A robot's wrist swings sideways on a tongue, held between two of these cheeks. Each also houses a small motor. Datum: the swing axis, along y, at the tongue's middle; z points toward the hand.

- The tongue with its bushes reaches y = 33.5.
- The swing shaft ends in a square, 34 mm across flats and cut to 45 mm over its corners, from y = 34 to 44. It drives both cheeks with 870 N m in all when a clutch slips.
- The wrist's base lies on the cheek at z = 74, with M6 screws at x = ±22, y = 41 and x = ±24, y = 90.
- Motor: 42 mm across at its face, 36 mm where it passes the shaft's end, and 136 mm long, hanging from the base at y = 66. Its 4 mm cable comes through the shaft's 15 mm bore, and a 3 mm cable runs on from the motor's side, at z = 30, to the base at y = 41.
- The arm widens 118 mm below the axis; nothing may swing into it.
- A thin screwed cover closes the outside.
- One part for both sides. Ten a year.

The cheek is a housing and a lever at once, so I mill it from a solid block of 6061-T6 in four set-ups. It is 70 mm wide and runs from y = 34 to 101.

A bore of 44 mm, 140 mm deep, takes the motor and leaves 13 mm of wall on each side. On the swing axis a 50 mm hole from outside opens it where the 4 mm cable leaves the shaft, and thins the sides to 10 mm there. A 13 mm hole beside the bore leads the second cable up to the base.

The shaft's square sits in a matching pocket in the inner wall. No cutter leaves sharp corners there, so the pocket's have a radius of 2 mm. It starts 15.0 mm from the middle of each flat, and the shaft's flats end at 14.7 mm, so the shaft's cut corners clear it. Half of 870 N m on flats 10 mm long gives a peak pressure of about 150 MPa at the edges, against a yield of some 275. That is the part's highest load. The four M6 screws see about 435 / (2 × 0.046) = 4.7 kN each, in threads 16 mm deep.

The lower end stops at z = -110, so its corners swing at a radius of 115 mm and clear the arm by 2.6 mm. It is hollowed from outside to save weight. The outer edges are bevelled by 7 mm.

The model, in FreeCAD:

```python
"""Wrist cheek."""

import FreeCAD as App
import Part
from FreeCAD import Vector


def grid(us, vs):
    return [(u, v) for u in us for v in vs]


def both(size):
    return -size, size


PITCH = {4: 0.7, 6: 1}
RUN = 0.05  # play of the square pocket over the shaft, across flats
SQUARE, SQUARE_CORNER = 34, 2  # across flats; radius that the cutter leaves in the pocket's corners, clear of the shaft's
CHEEK_HALF, CHEEK_Y, CHEEK_END, WRIST_DRIVE_Y = 35, (34, 101), -110, 66
BASE_Z = 74
CHEEK_COVER_SCREWS = grid([0], (-48, 45))
CHEEK_ROOM = 44, 140  # diameter and depth, for the motor
CHEEK_SCREWS_IN, CHEEK_SCREWS_OUT = grid(both(22), [41]), grid(both(24), [90])
DOWN, INWARD = Vector(0, 0, -1), Vector(0, -1, 0)


def pocket(x0, x1, y0, y1, z0, z1, radius):
    """A box whose edges along y are rounded."""
    box = Part.makeBox(x1 - x0, y1 - y0, z1 - z0, Vector(x0, y0, z0))
    edges = [e for e in box.Edges if abs(e.tangentAt(e.FirstParameter).y) > 0.9]
    return box.makeFillet(radius, edges)


def drilled(place, direction, diameter, depth):
    return Part.makeCylinder(diameter / 2, depth, place, direction)


def tapped(places, direction, size, depth):
    """Threaded length, core hole beyond it and drill point, at each place."""
    core, end = round(size - PITCH[size] + 0.01, 1), depth + 3 * PITCH[size]
    tools = []
    for place in places:
        tools += [
            Part.makeCylinder(size / 2, depth, place, direction),
            Part.makeCylinder(core / 2, end - depth, place + direction * depth, direction),
            Part.makeCone(core / 2, 0, 0.3 * core, place + direction * end, direction),
        ]
    return tools


YAW_END = CHEEK_Y[0] + 10


def make_wrist_cheek():
    inner, outer = CHEEK_Y
    corners = [(CHEEK_HALF, inner), (CHEEK_HALF, outer - 7), (CHEEK_HALF - 7, outer)]
    corners += [(-x, y) for x, y in reversed(corners)]
    points = [Vector(x, y, CHEEK_END) for x, y in corners]
    profile = Part.Face(Part.makePolygon(points + points[:1]))
    cheek = profile.extrude(Vector(0, 0, BASE_Z - CHEEK_END))

    cheek = cheek.cut(drilled(Vector(0, WRIST_DRIVE_Y, BASE_Z), DOWN, *CHEEK_ROOM))  # motor's room and cable way
    cheek = cheek.cut(drilled(Vector(0, inner + 9, BASE_Z), DOWN, 13, 50))
    cheek = cheek.cut(drilled(Vector(0, outer, 0), INWARD, 50, outer - YAW_END - 0.5))

    half = (SQUARE + RUN) / 2
    cheek = cheek.cut(pocket(-half, half, inner, YAW_END + 1, -half, half, SQUARE_CORNER))
    cheek = cheek.cut(pocket(*both(24), inner + 8, outer, CHEEK_END + 7, BASE_Z - CHEEK_ROOM[1] - 4, 11))

    screws = [Vector(x, y, BASE_Z) for x, y in CHEEK_SCREWS_IN + CHEEK_SCREWS_OUT]
    cover_screws = [Vector(x, outer, z) for x, z in CHEEK_COVER_SCREWS]
    for tool in tapped(screws, DOWN, 6, 16) + tapped(cover_screws, INWARD, 4, 8):
        cheek = cheek.cut(tool)
    return cheek.removeSplitter()


result = make_wrist_cheek()
Part.show(result)
```
